- Job: closes the mouth of a robot's cast connector box, and carries its plugs and a circuit board.
- Positions are (up, right) from the mouth's middle, seen from outside.
- Mouth: 176 high, 280 wide, lower corners of 50 mm radius; a 14 mm rim with a 2 mm gasket. M5 threads at (81, ±45), (81, ±133), (0, ±133), (−68.5, ±120.5) and (−81, ±45).
- Motor connector: cut-out 36 high and 113 wide, centred at (−50, 0); four M5 screws, 32 × 130 apart.
- Data socket, 16 mm thread, at (−42, 100). M6 earth terminal at (−42, −100).
- Board inside, on six M3 spacers at heights 67 and −11, and 0 and ±90 across.
- Plugs are pushed in by hand. Paper dust must stay out.
- 500 a year.

The panel has to press a gasket evenly and stay flat while someone leans on a large plug. I use 3 mm S235, laser-cut to the box's own outline with the 50 mm lower corners. The screws are at most 90 mm apart, so the sheet can't bow between them.

At 3 mm, M3 gets six turns, so the board's spacers screw straight into tapped holes. M5 would get fewer than four, too few for the motor connector that is pulled on. Its four holes are therefore drilled to 6.4 mm for clinch nuts, and the earth terminal's hole to 6 mm for a clinched stud.

The connector's window and the 16.3 mm socket hole are cut with the outline. Tumbling takes the burrs off before powder coating, because leads pass close to these edges. Powder would insulate the earth terminal, so its hole and a 14 mm circle round it on the inside are masked and stay bare. The M3 threads and the clinch nuts' holes are plugged for the coating too.

CAD program (CadQuery, mm):

```python
"""Box panel. Seen from outside, x is up and y to the right; the outside is z = 0, and z points into the box."""

import cadquery as cq

CLEAR = {3: 3.4, 4: 4.5, 5: 5.5, 6: 6.6, 8: 9, 10: 11, 12: 13.5, 16: 17.5, 20: 22, 24: 26}
BOX_WIDE = 280
BOX_HIGH = 176
BOX_T = 3
BOX_ROUND = 50  # its lower edges
BOX_RIM = 14


def grid(dx, dy, x=0, y=0):
    """The corners of a rectangle, or the ends of a line."""
    return sorted({(x + i * dx / 2, y + j * dy / 2) for i in (-1, 1) for j in (-1, 1)})


CLINCH = {5: (6.4, 8.7, 2)}  # hole, body, height

PANEL_SCREWS = [
    *grid(BOX_HIGH - BOX_RIM, 90),
    *grid(0, BOX_WIDE - BOX_RIM),
    *grid(0, BOX_WIDE - BOX_RIM, (BOX_HIGH - BOX_RIM) / 2),
    *grid(0, BOX_WIDE - 39, 19.5 - BOX_HIGH / 2),
]
PANEL_EARTH_AT = (-42, -100)
BOARD = (88, 190)
BOARD_AT = (28, 0)
BOARD_HOLES = grid(BOARD[0] - 10, BOARD[1] - 10, *BOARD_AT) + grid(BOARD[0] - 10, 0, *BOARD_AT)
MOTOR_SOCKET_AT, DATA_SOCKET_AT = (-50, 0), (-42, 100)  # housing size 24B: cut-out 36 x 113
MOTOR_SOCKET_BOLTS = grid(32, 130, *MOTOR_SOCKET_AT)

window = (
    cq.Workplane("XY")
    .box(36, 113, BOX_T, centered=(True, True, False))
    .edges("|Z")
    .fillet(3)
    .translate((*MOTOR_SOCKET_AT, 0))
)

result = (
    cq.Workplane("XY")
    .box(BOX_HIGH, BOX_WIDE, BOX_T, centered=(True, True, False))
    .edges("|Z and >X")
    .fillet(6)
    .edges("|Z and <X")
    .fillet(BOX_ROUND)
    .cut(window)
    .faces(">Z")
    .workplane(origin=(0, 0, BOX_T))
    .pushPoints(PANEL_SCREWS)
    .hole(CLEAR[5])
    .pushPoints([DATA_SOCKET_AT])
    .hole(16.3)
    .pushPoints(MOTOR_SOCKET_BOLTS)
    .hole(CLINCH[5][0])
    .pushPoints([PANEL_EARTH_AT])
    .hole(6)
    .pushPoints(BOARD_HOLES)
    .hole(3)
)
```
